A gripper finger rides up and down on a 6 mm spline shaft, and this piece holds the shaft's bearing in a slot 12.2 mm wide and 32 mm long, in which it must slide 18 mm and then be locked. From the top of the slotted bar, which is 6 mm thick, the bearing is a keyed nut, 12 mm across and 21 mm long, with a keyway 2.5 mm wide in the middle of its length; a hexagonal rod, 9.2 mm over its corners, has its top at -11 mm and must stop after rising 6 mm; a 7.3 mm spring stands on it, up to +4 mm; and a 14 mm hexagonal head on the shaft must come to rest at +27 mm. The finger pushes sideways with 2.9 N at 90 mm below the bar's top, a millimetre scale starts 10 mm in front of the slot's axis, and 1,600 guides are needed a year.

The shank may be 14 mm long in the slot, so I make it an M14 x 1 thread with two flats 12 mm apart. The flats stop it turning, one thin nut locks it, and a 20 mm shoulder on the bar fixes the height.

The inside is a stack of bores, turned in 6061. A 9.8 mm room clears the rod up to -5 mm, where the step to 7.7 mm stops it after 6 mm. The spring's room ends at +4 mm under a 1.5 mm web, which keeps the spring off the bearing. Above it is the 12 H7 seat. The bearing ends 0.5 mm below the top face, so the head lands on the guide and not on the bearing.

An M2.5 set screw enters the keyway from the front. The wall is thinnest at the flats, 1.1 mm. A 5 mm line up the front of the body reads against the scale. The seat is bored last, which removes the burr from the set screw's hole.

The model, in CadQuery:

```python
"""Guide. z = 0 is its lower end, 14 mm below the bar's top; names in _Z count from the finger's tip, 90 mm below the bar's top."""

import cadquery as cq

STROKE = 6  # rise of the rod up to its stop
BREAK = 0.3  # lead-ins and broken edges
ROD_Z = 59
ROD_L = 20
SPRING_FITTED = 15
SPRING_Z = ROD_Z + ROD_L
SPLINE_L = 38
SPLINE_NUT_D = 12
SPLINE_NUT_L = 21
HEAD_Z = SPRING_Z + SPLINE_L
GUIDE_Z, GUIDE_BODY_D = 76, 20
GUIDE_L = HEAD_Z - GUIDE_Z
GUIDE_D = 14
GUIDE_FLATS = 12
GUIDE_RELIEF_D = 12.6
GUIDE_RELIEF_W = 1.6
GUIDE_LEAD = 0.7
ROD_ROOM_D, SPRING_ROOM_D, WEB_HOLE, WEB_T = 9.8, 7.7, 6.4, 1.5
ROD_STOP = SPRING_Z + STROKE - GUIDE_Z  # heights in the guide
CEILING = SPRING_Z + SPRING_FITTED - GUIDE_Z
SPLINE_NUT_AT = CEILING + WEB_T
SET_SCREW_AT = SPLINE_NUT_AT + SPLINE_NUT_L / 2
SET_SCREW_D = 2.5
BAR_Z = 84
BAR_T = 6
TICK_DEPTH = 0.15
INDEX_L = 5  # the line on the guide that the scale is read by
POST_Z = BAR_Z + BAR_T
SHOULDER_AT = POST_Z - GUIDE_Z  # the guide stands on the bar with it, which sets the height of the finger
EDGE = 0.5


def section(*points):
    """Half the section of a round piece, from (diameter, z) corners."""
    return cq.Workplane("XZ").polyline([(d / 2, z) for d, z in points]).close()


def tick(face, length):
    """An engraved line along y of the plane face, from its origin, with conical ends."""
    return (
        face.polyline([(0, -TICK_DEPTH), (TICK_DEPTH, 0), (TICK_DEPTH, length), (0, length + TICK_DEPTH)])
        .close()
        .revolve(360, (0, 0, 0), (0, 1, 0))
    )


relief = SHOULDER_AT - GUIDE_RELIEF_W
front = cq.Workplane("XZ", origin=(0, -GUIDE_BODY_D / 2, 0))
index = tick(cq.Workplane("XZ", origin=(0, -GUIDE_BODY_D / 2, SHOULDER_AT)), INDEX_L)
# flats that key it in the slot
flats = (
    cq.Workplane("XY")
    .pushPoints([(0, way * (GUIDE_FLATS + GUIDE_D) / 2) for way in (-1, 1)])
    .rect(GUIDE_D, GUIDE_D)
    .extrude(SHOULDER_AT)
)
guide = (
    section((ROD_ROOM_D + 2 * BREAK, 0), (GUIDE_D - 2 * GUIDE_LEAD, 0), (GUIDE_D, GUIDE_LEAD), (GUIDE_D, relief), (GUIDE_RELIEF_D, relief),
            (GUIDE_RELIEF_D, SHOULDER_AT), (GUIDE_BODY_D - 2 * BREAK, SHOULDER_AT), (GUIDE_BODY_D, SHOULDER_AT + BREAK),
            (GUIDE_BODY_D, GUIDE_L - EDGE), (GUIDE_BODY_D - 2 * EDGE, GUIDE_L), (SPLINE_NUT_D + 2 * BREAK, GUIDE_L),
            (SPLINE_NUT_D, GUIDE_L - BREAK), (SPLINE_NUT_D, SPLINE_NUT_AT), (WEB_HOLE, SPLINE_NUT_AT), (WEB_HOLE, CEILING),
            (SPRING_ROOM_D, CEILING), (SPRING_ROOM_D, ROD_STOP), (ROD_ROOM_D, ROD_STOP), (ROD_ROOM_D, BREAK))
    .revolve(360, (0, 0, 0), (0, 1, 0))
    .cut(flats)
    .copyWorkplane(front)
    .pushPoints([(0, SET_SCREW_AT)])
    .hole(SET_SCREW_D, GUIDE_BODY_D / 2)
    .cut(index)
)

result = guide
```
